This lever guides a toy dog's front leg and passes the motion on to its hind leg.

It has three joints, all on 4.7 mm snap pins with 5.9 mm collars. Datum is the shoulder, which is fixed to the frame. The elbow lies 32 mm away. The link's joint lies 16 mm from the elbow, square to the line between shoulder and elbow. The lever swings about 30 degrees, 41 times a minute.

It works in a layer 8 mm thick: the frame's face is 0.1 mm outside the layer on one side, the leg and link 0.1 mm outside on the other. It sweeps over seams between frame bricks and must not catch. Two discs on the crank, 23.8 mm across, turn in the same layer; their axis lies 32 mm below the shoulder and 8 mm behind it. The long arm points backward and swings between 17 and 47.5 degrees below the line of the frame's beams. Pins need holes 7.8 mm long, with recesses 6.2 x 0.8 mm at both faces. When a child holds the leg, the elbow sees 12.5 N across the long arm and the link pulls back with 25 N. Other builds will want holes every 8 mm. 200,000 a year.

Three joints at a right angle, with holes every 8 mm between them, make a flat L: five holes along one arm and three along the other, sharing the corner. ABS is stiff enough, and both halves of the mould can form the holes from the two faces.

The arms are 7.3 mm wide and 7.8 mm thick. At its lowest, the long arm's middle line passes 15.7 mm from the crank's axis, which leaves 0.17 mm between arm and discs; an arm 7.8 mm wide would strike them. The pins' play can close that gap, and the arm then rubs on the discs' smooth round rims, which can't catch it. All outer edges are broken by 0.25 mm, so that they ride over the seams. Each hole is 4.9 mm, which lets a pin turn with 0.2 mm of play, and has the recesses for collar and barb. Small three-cornered pockets lie between the holes.

The link's 25 N on 16 mm makes 400 N mm at the corner. A section through a hole has about 44 mm³, which gives 9 MPa. The same 25 N adds 1.5 MPa over 16.6 mm². Together that is about a quarter of what ABS bears.

CAD program (CadQuery, mm):

```python
"""Angle beam."""

from math import radians, tan
import cadquery as cq

PITCH = 8
GAP = 0.2
WIDTH = PITCH - GAP
DRAFT = 0.55
HOLE_D = 4.9
RECESS_D, RECESS = 6.2, 0.8
ARM_W, ARM_EDGE = 7.3, 0.25  # an arm's broken edges ride over the seams that it sweeps
LONG_ARM = 4 * PITCH


def lean(height):
    return height * tan(radians(DRAFT))


def turned(*corners):
    """A solid of revolution about z through corners (radius, height)."""
    return cq.Workplane("XZ").polyline(corners).close().revolve(360, (0, 0, 0), (0, 1, 0))


def pin_hole():
    """Standard pin hole along z, with the recesses that take a pin's collar and barb."""
    r, big, end = HOLE_D / 2, RECESS_D / 2, WIDTH / 2
    near = [(0, end), (big + lean(RECESS), end), (big, end - RECESS), (r + lean(end), end - RECESS)]
    far = [(radius, -z) for radius, z in near[::-1]]
    return turned(*near, (r, 0), *far)


def arm(*runs):
    """A flat arm through straight runs of holes, each (first hole, direction, holes)."""
    piece = cq.Workplane()
    for start, way, holes in runs:
        length = (holes - 1) * PITCH
        run = (
            cq.Workplane()
            .center(length / 2, 0)
            .slot2D(length + ARM_W, ARM_W)
            .extrude(WIDTH / 2, taper=DRAFT)
            .faces(">Z")
            .edges()
            .chamfer(ARM_EDGE)
            .mirror("XY", union=True)
        )
        piece = piece.union(run.rotate((0, 0, 0), (0, 0, 1), way).translate((*start, 0)))

    hole, dimples = pin_hole(), arm_dimples()
    for start, way, holes in runs:
        place = cq.Location((*start, 0), (0, 0, way))
        for k in range(holes):
            centre = (place * cq.Location((k * PITCH, 0, 0))).toTuple()[0]
            piece = piece.cut(hole.translate(centre))
        for k in range(holes - 1):
            centre = (place * cq.Location(((k + 0.5) * PITCH, 0, 0))).toTuple()[0]
            piece = piece.cut(dimples.rotate((0, 0, 0), (0, 0, 1), way).translate(centre))
    return piece


def arm_dimples():
    """The four small three-cornered pockets between two holes of an arm."""
    return (
        cq.Workplane("XY", origin=(0, 0, -WIDTH / 2))
        .polyline([(0, 0.9), (1.2, 2.9), (-1.2, 2.9)])
        .close()
        .extrude(RECESS, taper=2 * DRAFT)
        .mirror("XZ", union=True)
        .mirror("XY", union=True)
    )


result = arm(((0, 0), 0, 5), ((LONG_ARM, 0), 90, 3))
```
